- Steers a cargo drone from the rear edge of its right fin. It swings 25 degrees each way.
- Datum: the hinge axis, from its lower end. The axis leans aft by 8.6 degrees.
- The fin's opening is 250 mm long, with a round cove of 8.1 mm radius about the axis.
- Three fin lugs, 6 mm wide and 3.2 mm in radius, stand at 30, 119 and 218 mm. A 2 mm hinge wire runs through them, and bushes of 3.5 mm diameter and 3 mm length go beside them.
- A 3 mm horn plate enters from the inner face at 100.5 mm, 6 to 24 mm aft of the axis.
- The outside continues the fin's section and ends about 62 mm aft of the axis.
- Air load about 11 N. Rain.
- 40 a year.

With 11 N on it, stiffness and low weight matter more than strength. It is a hollow PA12 shell, sintered in one piece, filled and painted, with a 1 mm skin and 2 mm end walls.

The nose is round about the hinge, with a radius of 6.8 mm. That leaves an even 1.3 mm to the cove at every angle. The rudder is 248 mm long, so 1 mm stays free at each end.

Three slots, 6.6 mm wide, clear the lugs by 0.3 mm a side. The nylon round them is left solid, to hold the bushes. The wire's bore is 2.3 mm, so only the bushes guide it.

The horn is bonded into a slot with 0.1 mm of glue on each face, inside a solid block, because the whole steering moment enters there. A 6 mm hole in each end wall drains water, and lets loose powder out after sintering. The lower wall falls toward the trailing edge, so its hole alone would leave about 0.5 ml of water behind it, up to 6 mm deep. A slot in that wall, 3 mm wide, midway between the faces and 33 to 45 mm aft of the axis, drains the low end; only about 0.02 ml lies too low for it. The hollow is just 3.5 mm wide there, and a round 3 mm hole could hold its water by surface tension.

CAD program (FreeCAD, mm):

```python
"""Right rudder, where it stands in the aircraft: x to the left, y aft, z up.
The lower end of the hinge axis lies at (-460, 1185, 490)."""

import math

import FreeCAD as App
import Part
from FreeCAD import Vector

Y, Z = Vector(0, 1, 0), Vector(0, 0, 1)
BOND = 0.1  # glue line
SKIN = 1.0
RIB = 2.0
TRAILING_EDGE = 1.6
BOOM_X = 460
BOOM_Z = 445
BOOM_H = 50
BOOM_TOP = BOOM_Z + BOOM_H / 2
FIN_ROOT_Y, FIN_ROOT_CHORD, FIN_RATIO = 1000, 245, 0.10
TAIL_Y, TAIL_Z, TAIL_CHORD, TAIL_RATIO, ELBOW_R = 1078, 770, 207, 0.11, 25
FIN_TOP = TAIL_Z - ELBOW_R
RUDDER_START = Vector(-BOOM_X, 1185, 490)
RUDDER_END = Vector(-BOOM_X, 1222, 735)
RUDDER_RADIUS = 7.3
RUDDER_HORN = 105
HINGE_WIRE = 2
END_LUG = 30
HORN_LUG = 14
LUG_W = 6
HINGE_BUSH_D, HINGE_BUSH_LENGTH = 3.5, 3
HORN_T = 3
BALL_W = 6


def about(middle, size):
    return middle - size / 2, middle + size / 2


def foil_point(chord, ratio, s):
    """NACA four-digit outline: s runs from -1 under the trailing edge, round the nose, to 1 above it."""
    t = s * s
    half = 5 * ratio * (0.2969 * abs(s) - 0.126 * t - 0.3516 * t**2 + 0.2843 * t**3 - 0.1036 * t**4)
    return Vector(t * chord, math.copysign(half * chord + t * TRAILING_EDGE / 2, s), 0)


def foil(z, wall=0.0):
    share = (z - BOOM_TOP) / (FIN_TOP - BOOM_TOP)
    nose_y = FIN_ROOT_Y + (TAIL_Y - FIN_ROOT_Y) * share
    chord = FIN_ROOT_CHORD + (TAIL_CHORD - FIN_ROOT_CHORD) * share
    ratio = FIN_RATIO + (TAIL_RATIO - FIN_RATIO) * share
    last = 1.0
    while wall and (foil_point(chord, ratio, last) - foil_point(chord, ratio, -last)).Length < 2 * wall + 1:
        last -= 0.005
    points = []
    for s in (last * k / 12 for k in range(-12, 13)):
        along = (foil_point(chord, ratio, s + 0.001) - foil_point(chord, ratio, s - 0.001)).normalize()
        p = foil_point(chord, ratio, s) + along.cross(Z) * wall
        points.append(Vector(-BOOM_X - p.y, nose_y + p.x, z))
    curve = Part.BSplineCurve()
    curve.interpolate(Points=points, Parameters=[float(k) for k in range(25)])
    return Part.Wire([curve.toShape(), Part.LineSegment(points[-1], points[0]).toShape()])


def span(start, end, wall=0.0):
    return Part.makeLoft([foil(start, wall), foil(end, wall)], True, True)


def hinge_place():
    """z along the hinge, x aft, the linkage on the side of -y."""
    axis = (RUDDER_END - RUDDER_START).normalize()
    aft = (Y - axis * axis.dot(Y)).normalize()
    return App.Placement(RUDDER_START, App.Rotation(aft, axis.cross(aft), axis, "ZXY"))


HINGE = hinge_place().toMatrix()


def block(xs, ys, zs):
    box = Part.makeBox(xs[1] - xs[0], ys[1] - ys[0], zs[1] - zs[0], Vector(xs[0], ys[0], zs[0]))
    return box.transformed(HINGE)


def rod(start, length, d):
    return Part.makeCylinder(d / 2, length, Vector(*start)).transformed(HINGE)


def hinge_lugs(length):
    """One near each end, and one beside the horn."""
    return END_LUG, RUDDER_HORN + HORN_LUG, length - END_LUG


def make_right_rudder():
    length = round((RUDDER_END - RUDDER_START).Length)
    horn = RUDDER_HORN - BALL_W / 2 - HORN_T / 2

    room = span(BOOM_TOP, FIN_TOP, SKIN)
    room = room.common(block((1, 130), (-30, 30), (RIB, length - RIB)))
    room = room.fuse(rod((0, 0, RIB), length - 2 * RIB, 2 * (RUDDER_RADIUS - 1.8))).removeSplitter()
    room = room.cut(block((4, 26), (-30, 30), about(horn, HORN_T + 4)))
    for z in hinge_lugs(length):
        room = room.cut(block((-20, 5.5), (-30, 30), about(z, LUG_W + 10)))

    flap = span(BOOM_TOP, FIN_TOP)
    flap = flap.common(block((0, 130), (-30, 30), (0, length)))
    flap = flap.fuse(rod((0, 0, 0), length, 2 * (RUDDER_RADIUS - 0.5))).removeSplitter()
    flap = flap.cut(room)
    for z in hinge_lugs(length):
        flap = flap.cut(block((-20, 4), (-30, 30), about(z, LUG_W + 0.6)))
        flap = flap.cut(rod((0, 0, z - LUG_W / 2 - 0.3 - HINGE_BUSH_LENGTH), HINGE_BUSH_LENGTH, HINGE_BUSH_D))
    flap = flap.cut(rod((0, 0, 0), length, HINGE_WIRE + 0.3))
    flap = flap.cut(block((6 - BOND, 24 + BOND), (-30, 1), about(horn, HORN_T + 2 * BOND)))
    for z in (-1, length - RIB - 1):
        flap = flap.cut(rod((12, 0, z), RIB + 2, 6))  # drain holes
    flap = flap.cut(block((33, 45), about(0, 3), (-1, RIB + 1)))  # drain slot: the lower wall falls toward the trailing edge
    return flap.removeSplitter()


result = make_right_rudder()
Part.show(result)
```
